Inside a toy's head, one piece must carry the propeller's drive. Datum: propeller spindle axis, at the height of the motor's mounting face; left and right as seen from the front; mm.

- Motor: can 20 × 15 × 25, hanging below, axis 12.5 ahead, shaft up, end boss 6 across. It must be held without screws. Its rear boss ends 27 down; once the head is shut, a rib of the head's front shell stands 0.4 under that boss.
- Spindle: journal 3.0 across, shoulder at 3.3 up; its wheel, 20.7 across, starts at 3.8.
- Head panel above: two posts 4.4 across at 19.5 left and right, ending at 0.9 up, with 2.2 screws from below.
- Two current wipers, feet 5.2 wide and 7.6 long fore and aft, each with one 2.2 screw: one 15 left, 7.1 behind, 8.7 up; the other 15 right, 7.1 ahead, 13.7 up. They must not twist.
- Two 3 mm lamps facing forward, 19 left and right, 19 ahead, 10 down.

Gear force is 0.7 N, wiper force 0.5 N. 200,000 a year.

All these places must agree with one another, so I put them on one ABS moulding: a plate 48 by 35.5 mm and 1.5 mm thick.

The motor is pushed up into a pocket 13 mm deep, with walls 1.1 mm thick at the mouth and 1.7 mm at the grip. The top 2.8 mm grips the can by 0.03 mm a side; below that the pocket is loose, so the motor starts easily. A 6.6 mm hole lets boss and pinion through. Moulding tolerance and creep can take the grip away; the head's rib then stops the motor after 0.4 mm, with its pinion still in mesh.

A short tower gives the spindle a bearing 3.2 mm long with a 3.15 mm bore. Its top lies just under the spindle's shoulder.

Each wiper has a screw post of its own height and two cheeks that leave its foot 0.02 to 0.03 mm a side, so it cannot twist when screwed down. Tapered sockets centre the panel's posts. Two tabs hang near the front edge, with 3.1 mm slots open at the bottom for the lamps, which are glued in.

The part in CadQuery (millimetres):

```python
"""Rotor frame. Hangs under the head's panel. The motor's mounting face, the brief's datum, lies at z = 8; the front is -y."""

import math
import cadquery as cq

SIDES = (1, -1)
WALL = 1.5
PILOT = 1.7
CLEAR = 2.5
BOSS = 4.4
SLEEVE = 7.4
FRAME_Z, FRAME_T = 8, 1.5
FRAME_POST_X = 19.5
RING_D = 8
RING_Z = (18, 23)
WIPER_X = 15
WIPER_FOOT = 3.8
WIPER_HALF = 2.6
WIPER_PRESS = 0.7
WIPER_Y = RING_D / 2 - WIPER_PRESS + WIPER_FOOT
WIPER_Z = [z - 1.3 for z in RING_Z]
EYE_X, EYE_Y, EYE_Z = 19, -19, -2
MODULE = 0.5
PINION = 10
WHEEL = 40
CENTRES = MODULE * (PINION + WHEEL) / 2


def tan(degrees):
    return math.tan(math.radians(degrees))


def oblong(width, depth, r):
    return cq.Sketch().rect(width, depth).vertices().fillet(r)


def slab(x, y, width, depth, start, end, r=0.5, draft=1.0):
    """A rounded oblong about (x, y), drawn from start to end, narrowing by its draft."""
    inset = abs(end - start) * tan(draft)
    first = oblong(width, depth, r)
    last = oblong(width - 2 * inset, depth - 2 * inset, max(r - inset, 0.3))
    return (
        cq.Workplane("XY")
        .placeSketch(first, last.moved(cq.Location(cq.Vector(0, 0, end - start))))
        .loft(ruled=True)
        .translate((x, y, start))
    )


def peg(x, y, root, tip, d, draft=0.6):
    """A round post or core pin, d across at its tip."""
    length = abs(tip - root)
    base, way = cq.Vector(x, y, root), cq.Vector(0, 0, tip - root)
    if not draft:
        return cq.Workplane(obj=cq.Solid.makeCylinder(d / 2, length, base, way))
    return cq.Workplane(obj=cq.Solid.makeCone(d / 2 + length * tan(draft), d / 2, length, base, way))


def pilot(x, y, mouth, bottom):
    """Tapered hole that the screw forms its thread in."""
    tip = PILOT + 0.05 - 2 * abs(mouth - bottom) * tan(0.6)
    return peg(x, y, mouth + math.copysign(0.1, mouth - bottom), bottom, tip)


def bore(d, z0, z1):
    """A shaft's hole, with a lead-in at both ends."""
    return (
        cq.Workplane("XZ")
        .polyline([(0, z0), (d / 2 + 0.2, z0), (d / 2, z0 + 0.3), (d / 2, z1 - 0.3), (d / 2 + 0.2, z1), (0, z1)])
        .close()
        .revolve(360, (0, 0), (0, 1))
    )


FRAME_POSTS = [(s * FRAME_POST_X, 0) for s in SIDES]


def motor_can(z0, z1, grow=0.0, draft=0.0):
    """The section of a 130 motor: 20 across, 15 over the flats."""
    flats = slab(0, -CENTRES, 30, 15 + 2 * grow, z1, z0, draft=-draft)
    return peg(0, -CENTRES, z0, z1, 20 + 2 * grow, draft).intersect(flats)


WIPER_POSTS = [(-s * WIPER_X, s * WIPER_Y, z) for s, z in zip(SIDES, WIPER_Z)]

top = FRAME_Z + FRAME_T
frame = (
    cq.Workplane("XY", origin=(0, (13 - 22.5) / 2, FRAME_Z))
    .box(48, 35.5, FRAME_T, centered=(True, True, False))
    .edges("|Z")
    .fillet(3)
)
frame = frame.union(peg(0, 0, top, top + 1.7, 6))
for x, y, z in WIPER_POSTS:  # two cheeks clock each wiper's foot
    frame = frame.union(peg(x, y, top, z, BOSS))
    frame = frame.union(slab(x, y, 1.2, 2 * (WIPER_FOOT + 0.5), z, top, r=0.3, draft=-0.5))
    for s in SIDES:
        cheek_y = y + s * (WIPER_FOOT + (WALL + 0.04) / 2)
        frame = frame.union(slab(x, cheek_y, 2 * WIPER_HALF, WALL - 0.04, z + 2.2, top, r=0.3, draft=-0.5))
for x, y in FRAME_POSTS:
    frame = frame.union(peg(x, y, top, top + 0.8, SLEEVE))

# pocket for the 130 motor
frame = (
    frame.union(motor_can(FRAME_Z, FRAME_Z - 13, WALL, 1))
    .cut(motor_can(FRAME_Z - 13, FRAME_Z - 2.8, 0.25, 0.8))
    .cut(motor_can(FRAME_Z - 2.8, FRAME_Z, -0.03))
    .cut(peg(0, -CENTRES, FRAME_Z, top, 6.6, 0))  # passes the pinion; the pocket locates the can
)

for s in SIDES:
    frame = frame.union(slab(s * EYE_X, EYE_Y - 0.8, 6.8, 1.6, FRAME_Z, EYE_Z - 1.5, draft=0.6))
    eye = (
        cq.Workplane("XZ", origin=(s * EYE_X, EYE_Y + 1, EYE_Z))
        .moveTo(-1.55, -2)
        .lineTo(-1.55, 0)
        .threePointArc((0, 1.55), (1.55, 0))
        .lineTo(1.55, -2)
        .close()
        .extrude(4)
    )
    frame = frame.cut(eye)

frame = frame.cut(bore(3.15, FRAME_Z, top + 1.7))
for x, y, z in WIPER_POSTS:
    frame = frame.cut(pilot(x, y, z, z - 7))
for x, y in FRAME_POSTS:
    frame = frame.cut(peg(x, y, FRAME_Z, top, CLEAR, 0))
    frame = frame.cut(peg(x, y, top + 1, top - 0.6, BOSS + 0.2, 8))

result = frame
```
